This shaft brings the torque of a small gear motor out to the customer's coupling. We need 20,000 a year. Distances run from the mounting face, positive into the gearbox.
- Nose: 8 mm diameter, ending at −19 mm, with a flat 15 mm long from the tip, 7 mm across.
- Two ball bearings, 8 mm bore and 5 mm wide, at −2.5 to 2.5 and 3.5 to 8.5 mm, with a 1 mm spacer between. Their inner rings must not creep.
- A 0.2 mm shim and a DIN 471 ring for 8 mm shafts sit directly ahead of the front bearing.
- Driven plate at 9 to 13.5 mm, with a hexagon hole 8 mm across flats and a 9.8 mm, 45° countersink in its rear face. A gear turns 0.1 mm behind it, so nothing may stand proud.
- Peak torque 8.8 N m; side load 35 N at mid-flat.

Every fit is coaxial, so I turn the shaft from C45 bar, mill the flat and the hexagon, and grind the journal. The journal is 8.004 mm and the nose 8.000 mm: the bearings go over the nose more easily than onto the journal, which grips them. A 10 mm collar, 0.5 mm long, fills the room between rear bearing and plate and gives both a shoulder. The ring's groove is 7.6 mm in diameter and 0.9 mm wide.

The hexagon is 8.02 mm across flats, a 0.02 mm press in the plate. I estimate 220 MPa on its flanks at 8.8 N m, about half the yield. The end is riveted into the countersink as a 45° head and stops at 13.4 mm, 0.1 mm below the plate's face. In the nose, even the 7 mm circle that fits inside the D would see only 16 × 8,800/(π × 7³) = 131 MPa in shear. A 1.2 mm chamfer leads the coupling on.

CAD program (FreeCAD, mm):

```python
"""Output shaft."""

import math

import FreeCAD as App
import Part
from FreeCAD import Vector

PRESS = 0.02  # interference, on the diameter
FLOAT = 0.1  # axial play beside each turning piece
PILOT_H = 3
BEARING_W = 5
FRONT_BEARING_Z = 0.5 - PILOT_H
SPACER_L = 1  # between the inner rings
SHOULDER_Z = FRONT_BEARING_Z + BEARING_W
REAR_BEARING_Z = SHOULDER_Z + SPACER_L
SHAFT_D, SHAFT_OUT, SHAFT_CHAMFER = 8, 19, 1.2
JOURNAL_D = SHAFT_D + 0.004  # k5 under the inner rings
FLAT_L, FLAT_ACROSS = 15, 7
COLLAR_D, COLLAR_L = 10, 0.5
COLLAR_Z = REAR_BEARING_Z + BEARING_W
HEX_AF = 8  # the carrier drives the shaft by a hexagon: 220 MPa on its flanks at 8.8 N m, half the shaft's yield
HEX_SINK_D = 9.8  # the shaft's end is riveted into this countersink
SHIM_T = 0.2
GROOVE_D, GROOVE_W = 7.6, 0.9  # DIN 471 for an 8 mm shaft
GROOVE_Z = FRONT_BEARING_Z - SHIM_T - GROOVE_W
OUTPUT_CARRIER_T = 4.5
OUTPUT_CARRIER_Z = COLLAR_Z + COLLAR_L
SHAFT_END_Z = OUTPUT_CARRIER_Z + OUTPUT_CARRIER_T - FLOAT


def shaft_body(end_z):
    """The output shaft, with its hexagon running to end_z."""
    r = SHAFT_D / 2
    section = [(0, -SHAFT_OUT), (r - SHAFT_CHAMFER, -SHAFT_OUT), (r, -SHAFT_OUT + SHAFT_CHAMFER), (r, GROOVE_Z),
               (GROOVE_D / 2, GROOVE_Z), (GROOVE_D / 2, GROOVE_Z + GROOVE_W),
               (JOURNAL_D / 2, GROOVE_Z + GROOVE_W), (JOURNAL_D / 2, COLLAR_Z), (COLLAR_D / 2, COLLAR_Z), (COLLAR_D / 2, OUTPUT_CARRIER_Z),
               (0, OUTPUT_CARRIER_Z)]
    wire = Part.makePolygon([Vector(x, 0, z) for x, z in section + section[:1]])
    body = Part.Face(wire).revolve(Vector(0, 0, 0), Vector(0, 0, 1), 360)

    flat = Part.makeBox(SHAFT_D, SHAFT_D, FLAT_L, Vector(FLAT_ACROSS - SHAFT_D / 2, -SHAFT_D / 2, -SHAFT_OUT))
    body = body.cut(flat)

    hex_r = (HEX_AF + PRESS) / 2 / math.cos(math.radians(30))
    angles = [math.radians(30 + 60 * i) for i in range(6)]
    points = [Vector(hex_r * math.cos(a), hex_r * math.sin(a), OUTPUT_CARRIER_Z) for a in angles]
    hexagon = Part.Face(Part.makePolygon(points + points[:1])).extrude(Vector(0, 0, end_z - OUTPUT_CARRIER_Z))
    return body.fuse(hexagon).removeSplitter()


head_r = HEX_SINK_D / 2 - FLOAT
# The riveted head
head = Part.makeCone(0, head_r, head_r, Vector(0, 0, SHAFT_END_Z - head_r))

result = shaft_body(SHAFT_END_Z).fuse(head).removeSplitter()
Part.show(result)
```
